- For a solar cable connector: the nut that a gloved hand tightens to close the cable gland.
- Datum: the housing's shoulder, the nut's last stop.
- Male thread M16 × 1.5 from the shoulder to 9.6.
- A clamp ring stands on the thread's end: 13.8 mm across up to 10.8, then flexible fingers 11.7 mm across, tapering to 11.6 at their tips, 18.2 from the shoulder.
- Over the nut's last 2 mm of travel those tips must be pushed in by about 1.45 mm each, evenly all round.
- Cable: up to 7 mm, leaving along the axis.
- The connector may be 21 mm across at most; keep the nut within 24 mm of the shoulder.
- Sun, rain, −40 to +90 °C, flame class V-0.
- Two to a pair: 4,000,000 a year.

A cone does the work. To move the fingertips 1.45 mm in 2 mm of travel it needs atan(1.45 / 2) = 36° to the axis. It narrows from 14.2 mm to the 8.2 mm cable hole and first meets the tips with the nut 2 mm off the shoulder.

The nut is injection moulded in matt black PC V-0. The cavity forms the outside and the cable hole; the core forms thread and cone, and unscrews. The bore therefore narrows steadily toward the closed end.

Outside it is 19 mm across and 20 mm long, inside both limits, and tapers toward the cable. Twelve flutes give a gloved hand its grip. They start 5.3 mm from the open end, so the rim stays whole, and run out at the closed end, so the nut draws straight from the cavity. Under them about 0.85 mm of wall remains over the thread.

The part in CadQuery (millimetres):

```python
"""Cap nut, along X from its open end at 0, which reaches the housing's shoulder only at the last stop."""

from math import radians, tan
import cadquery as cq

DRAFT = 0.5
SLOPE = tan(radians(DRAFT))
THREAD_D = 16
THREAD_L = 9.6
NUT_R = 9.5
NUT_L = 20
CABLE_HOLE_R = 4.1
NUT_KNEE, NUT_END_R, NUT_EDGE, NUT_CHAMFER = (16, 9.2), 8.5, 1.3, 0.25
FLUTES, FLUTE_FROM, FLUTE_R, FLUTE_W, FLUTE_FLANK = 12, 5.3, 8.9, 1.6, 35
NUT_BORE_R, NUT_WALL, CONE = 7.1, 1.45, 36  # the cone first meets the fingers with the open end 2 mm off the shoulder


def turned(*points):
    """A solid of revolution about X through (x, radius) points, closed to the axis."""
    profile = [(points[0][0], 0), *points, (points[-1][0], 0)]
    return cq.Workplane("XY").polyline(profile).close().revolve(360, (0, 0, 0), (1, 0, 0))


def drafted(x0, x1, r, grows=1):
    """The two ends of a drafted wall of least radius r, which grows with x or against it."""
    wide = r + (x1 - x0) * SLOPE
    return [(x0, r), (x1, wide)] if grows > 0 else [(x0, wide), (x1, r)]


floor = NUT_L - NUT_WALL
nut = turned((0, NUT_R - NUT_CHAMFER), (NUT_CHAMFER, NUT_R), NUT_KNEE, (NUT_L, NUT_END_R))
nut = nut.faces(">X").edges().fillet(NUT_EDGE)
nut = nut.cut(turned((0, THREAD_D / 2), (THREAD_L + 0.5, THREAD_D / 2),
                     *drafted(THREAD_L + 1.3, floor - (NUT_BORE_R - CABLE_HOLE_R) / tan(radians(CONE)), NUT_BORE_R, -1),
                     *drafted(floor, NUT_L - 0.15, CABLE_HOLE_R), (NUT_L, CABLE_HOLE_R + 0.15)))

half = FLUTE_W / 2
flank = 1 / tan(radians(FLUTE_FLANK))
section = cq.Wire.makePolygon(
    [
        cq.Vector(FLUTE_FROM, -half, FLUTE_R),
        cq.Vector(FLUTE_FROM, half, FLUTE_R),
        cq.Vector(FLUTE_FROM, half + flank, FLUTE_R + 1),
        cq.Vector(FLUTE_FROM, -half - flank, FLUTE_R + 1),
    ],
    close=True,
)
flute = cq.Workplane(obj=cq.Solid.extrudeLinear(
    cq.Face.makeFromWires(section), cq.Vector(NUT_L, 0, -1.5 * SLOPE * NUT_L)))
for i in range(FLUTES):
    nut = nut.cut(flute.rotate((0, 0, 0), (1, 0, 0), (i + 0.5) * 360 / FLUTES))

result = nut
```
